Between the gear and the motor of a robot joint, this piece carries the motor shaft's bearing and keeps the gear's grease out of the motor. Taking the gear's brim as zero and measuring toward the motor, the housing's ledge is at 3 mm, in an 80 mm bore with a 58 mm opening; the 20 x 32 x 7 bearing starts at 0, and a 20 x 28 x 4 shaft seal lies from 7.3 to 11.3 mm. The windings, 37.6 mm inside, begin at 9.5 mm and the 34 mm rotor at 13 mm. Twelve M3 screws on a 74 mm circle clamp brim, piece and ledge together and pass on 56 N m, a 2 mm dowel midway between two of them lines up the stack, and a 65 x 1 mm O-ring seals against the brim. We make 5,000 a year.

The bearing must run true to the housing, so rim and bearing seat are turned in one chucking from 6061-T6 bar. The rim has 0.02 mm of play a side in the housing, and the bearing seat 0.01 mm, which adhesive fills.

The flange is the 3 mm that brim and ledge leave. The joint's torque crosses it by friction: 56 N m at 37 mm radius is 1,510 N, or 126 N a screw.

The hub steps down to follow the motor. It is 38 mm across up to 8.5 mm, 1 mm short of the windings, then 30 mm across inside them, and ends at 12 mm, 1 mm short of the rotor. A small lip at the end stops the seal as it is pressed in.

The O-ring groove is 0.75 mm deep for the 1 mm cord, and faces the brim. The dowel's hole is reamed to 1.98 mm, so the dowel stays in this piece while the gear is stacked on it.

The part in build123d (millimetres):

```python
"""Large gear end plate. The face that lies on the gear's brim is at z = -28, and z points toward the motor."""

from dataclasses import dataclass
from build123d import *

SLEEVE_WALL = 2.5
SEAM_GAP = 1
BAND_T = 1
LIP_T = 3
FIT = 0.02
SLIP = 0.01
LEAD_IN = 0.4
PRELOAD_GAP = 1  # the wave washer's room behind the shaft's front bearing
GEAR_DOWEL_D = 2
SEAL_GAP = 0.3
SEAL_STOP = 0.7
SEAL_WALL = 1
FLANGE_BOSS = 1.5
TUBE_STOP = 0.8
DOWEL_PRESS = 0.01  # a side: the hole that holds an ISO 2338 m6 dowel is reamed under size
WHEEL_T = 1
WASHER_T = 0.8
PIN_LIFT = 0.8
PLATE_T = 3
POST_H = 3
ENCODER_HUB_H = 5
READER_H = 2.1
READER_GAP = 0.5
BOARD_T = 1.6
O_RING_CORD = 1
O_RING_SQUEEZED = 0.75
O_RING_GROOVE = 1.5
BEARINGS = {"6700": (10, 15, 4), "6802": (15, 24, 5), "6803": (17, 26, 5), "6804": (20, 32, 7)}
SHAFT_SEALS = {15: (21, 3), 17: (23, 3), 20: (28, 4)}  # shaft: outside and width
CLEARANCE = {2: 2.2, 2.5: 2.9, 3: 3.4, 4: 4.3, 6: 6.6}


def polar(r, angle, z=0):
    """A place at that radius and angle, with its x pointing outward."""
    return Rot(0, 0, angle) * Pos(r, 0, z)


def bolt_circle(r, count, z=0, start=0.5):
    return [polar(r, (k + start) * 360 / count, z) for k in range(count)]


@dataclass(eq=False)
class Size:
    """One size of joint. The origin is where its axis (z, toward the cap) crosses its side port's axis (x)."""

    name: str
    r: float  # barrel
    out: float  # to the mouth at the output
    port: float  # to the end of the side port
    band: float  # width of the seam band
    seam: tuple  # height and slant of the cap's seam
    top: tuple  # height, slant and edge radius of the cap's top
    cap_screws: tuple  # thread, length near the port, length opposite
    seam_screws: tuple  # thread, length, count
    gear: tuple  # catalogue size, radii of flexspline, the toothed ring's spigot, toothed ring and output bearing
    o_rings: tuple  # bores of the rings at brim, flange and seam
    stack: tuple  # widths of toothed ring, output bearing, flexspline brim, end plate and ledge
    gear_screws: tuple  # thread, length, count, circle's radius
    flange_screws: tuple  # the same
    motor: tuple  # radii of stator, rotor and rotor seat; stack and end turns
    bearings: tuple  # of the motor shaft: output side, motor side

    def __post_init__(self):
        self.gear_size, self.flex_r, self.pilot_r, self.spline_r, self.gear_r = self.gear
        self.stator_r, self.rotor_r, self.rotor_seat_r, self.iron, self.turns = self.motor
        self.front, self.rear = (BEARINGS[b] for b in self.bearings)
        self.lip_r = self.r - BAND_T
        self.socket_r = self.lip_r - LIP_T
        self.collar_r, self.mouth_r = self.r - 2, self.r - 1.7
        self.sleeve_r = self.stator_r + SLEEVE_WALL
        self.cam_seat_r = self.front[0] / 2 + 1
        self.o_ring_bore = dict(zip(("brim", "flange", "seam"), self.o_rings))
        self.o_ring_r = {which: (bore + O_RING_CORD) / 2 for which, bore in self.o_ring_bore.items()} | {"seam": self.socket_r + O_RING_SQUEEZED / 2}
        self.board_r, self.cap_screw_r, self.post_r = self.r - 4.5, self.r - 6.3, self.stator_r - 1.5
        self.z_lip = -self.out - SEAM_GAP
        self.z_spigot = self.z_lip - self.band + 0.3
        self.z_spline = self.z_lip + 6
        self.z_bearing, self.z_brim, self.z_end_plate, self.z_ledge, self.z_floor = (self.z_spline + sum(self.stack[:k]) for k in range(1, 6))
        self.z_front, self.z_cam = self.z_spline + 1 - self.front[2], self.z_spline + 1.5
        self.z_stator = self.z_end_plate + self.rear[2] + 2.5
        self.z_motor_end = self.z_stator + self.iron + 2 * self.turns
        self.z_rotor_top, self.z_wheel = self.z_motor_end - self.turns, self.z_motor_end + 2
        self.z_nut, self.clutch_spring = self.z_wheel + WHEEL_T + WASHER_T, self.z_wheel - WASHER_T - self.z_rotor_top
        self.z_pin = self.z_wheel + WHEEL_T + PIN_LIFT
        self.z_motor_ring = self.z_motor_end + 6.3
        self.z_plate = self.z_motor_end + 10
        self.z_board = self.z_plate + PLATE_T + POST_H
        self.z_output_ring = self.z_board + BOARD_T + READER_H + READER_GAP
        self.z_boss = self.z_spigot - FLANGE_BOSS
        self.z_tube_foot, self.z_tube_top = self.z_boss + TUBE_STOP, self.z_output_ring + ENCODER_HUB_H + 0.2
        self.z_front_seal = self.z_front - PRELOAD_GAP - SHAFT_SEALS[self.front[0]][1]
        self.z_rear_seal = self.z_end_plate + self.rear[2] + SEAL_GAP + SHAFT_SEALS[self.rear[0]][1]


LARGE = Size("Large", r=44, out=59, port=59.85, band=8, seam=(31, 20), top=(54, 5, 8), cap_screws=(3, 16, 30), seam_screws=(3, 8, 10),
             gear=(17, 22, 24.5, 30, 40), o_rings=(65, 46, 79), stack=(6.5, 16.5, 3, 3, 5.5), gear_screws=(3, 30, 12, 37), flange_screws=(3, 20, 12, 27),
             motor=(30, 17, 9, 16, 3.5), bearings=("6803", "6804"))


def section(*corners, rounds=()):
    """Half section to revolve about z. A corner is (r, z) or (r, z, chamfer); rounds are (corner's index, radius)."""
    with BuildSketch(Plane.XZ) as sketch:
        Polygon(*[c[:2] for c in corners], align=None)
        for c in corners:
            if len(c) == 3:
                chamfer(sketch.vertices().sort_by_distance((*c[:2], 0))[0], c[2])
        for k, radius in rounds:
            fillet(sketch.vertices().sort_by_distance((*corners[k], 0))[0], radius)
    return sketch.sketch


def annulus(r0, r1, z0, z1):
    return section((r0, z0), (r1, z0), (r1, z1), (r0, z1))


def o_ring_groove(j, which, z, way):
    r = j.o_ring_r[which]
    return annulus(r - O_RING_GROOVE / 2, r + O_RING_GROOVE / 2, *sorted((z, z + way * O_RING_SQUEEZED)))


def gear_holes(j, z):
    return bolt_circle(j.gear_screws[3], j.gear_screws[2], z)


def gear_dowel(j, z=0):
    return polar(j.gear_screws[3], 180, z)


j = LARGE

seat_r, seat_z, seal_r, top = j.rear[1] / 2 + SLIP, j.z_end_plate + j.rear[2], SHAFT_SEALS[j.rear[0]][0] / 2, j.z_rear_seal + SEAL_STOP
with BuildPart() as plate:
    revolve(section((seat_r, j.z_end_plate, LEAD_IN), (j.gear_r - FIT, j.z_end_plate), (j.gear_r - FIT, j.z_ledge, LEAD_IN), (seat_r + 3, j.z_ledge),
                    (seat_r + 3, seat_z + 1.5, LEAD_IN), (seal_r + SEAL_WALL, seat_z + 1.5), (seal_r + SEAL_WALL, top, 0.2), (seal_r - 1.5, top),
                    (seal_r - 1.5, j.z_rear_seal), (seal_r, j.z_rear_seal), (seal_r, seat_z, SEAL_GAP), (seat_r, seat_z)))
    revolve(o_ring_groove(j, "brim", j.z_end_plate, 1), mode=Mode.SUBTRACT)
    with Locations(*gear_holes(j, j.z_ledge)):
        Hole(CLEARANCE[j.gear_screws[0]] / 2)
    with Locations(gear_dowel(j, j.z_ledge)):
        Hole(GEAR_DOWEL_D / 2 - DOWEL_PRESS)

result = plate.part
```
